A drone's wings and tail are held by push-button locks, four per aircraft and so 1,600 a year. In each, a 6 mm steel pin enters a nylon housing, and a sprung slider, 12 wide and 3.5 thick, drops into the pin's groove. This part closes the housing on the side where the pin enters, keeps slider and spring in, and takes the pull when the pin tries to leave: up to 40 N, from air loads on the tail. Positions are from the pin's axis along the slider's travel. Bosses for 2.2 mm tapping screws stand at 8.7 toward the button and 14.8 away from it. The slider's guide walls are 12.4 apart and 1.5 thick. The pressed button comes within 13.7 of the pin's axis.

The pin's shoulder pulls the slider against this plate, so the plate is a small beam between two screws 23.5 mm apart. Its weakest section is beside the pin hole, where 9.1 mm of width remains. At 2 mm thickness, 40 N bends it with 219 N mm, or 36 MPa. That is little for 7075-T6, and the hard sheet also stands up to a steel pin entering again and again.

It is a flat blank, laser cut and tumbled to take the burr off the edges that the pin and slider touch.

The width of 15.4 covers both guide walls exactly. The length is 30.5, ending 12.2 from the pin's axis on the button's side, so the pressed button stops 1.5 short of it.

The pin hole is 6.3, which guides the pin toward the slider with 0.15 all round. The screw holes are 2.4.

The part in CadQuery (millimetres):

```python
"""Lock cover."""

import cadquery as cq

RIM = 1.5
BLADE_WIDE = 12
PIN_D = 6
LOCK_SCREWS = (8.7, -14.8)
LOCK_PLAY = 0.2
LOCK_COVER = 2

cover = (
    cq.Workplane("XY", origin=(0, sum(LOCK_SCREWS) / 2, 0))
    .box(
        BLADE_WIDE + 2 * (LOCK_PLAY + RIM),
        LOCK_SCREWS[0] - LOCK_SCREWS[1] + 7,
        LOCK_COVER,
        centered=(True, True, False),
    )
    .edges("|Z")
    .fillet(2)
    .faces(">Z")
    .workplane(origin=(0, 0, 0))
    .hole(PIN_D + 2 * 0.15)
    .pushPoints([(0, y) for y in LOCK_SCREWS])
    .hole(2 * 1.2)
)

result = cover
```
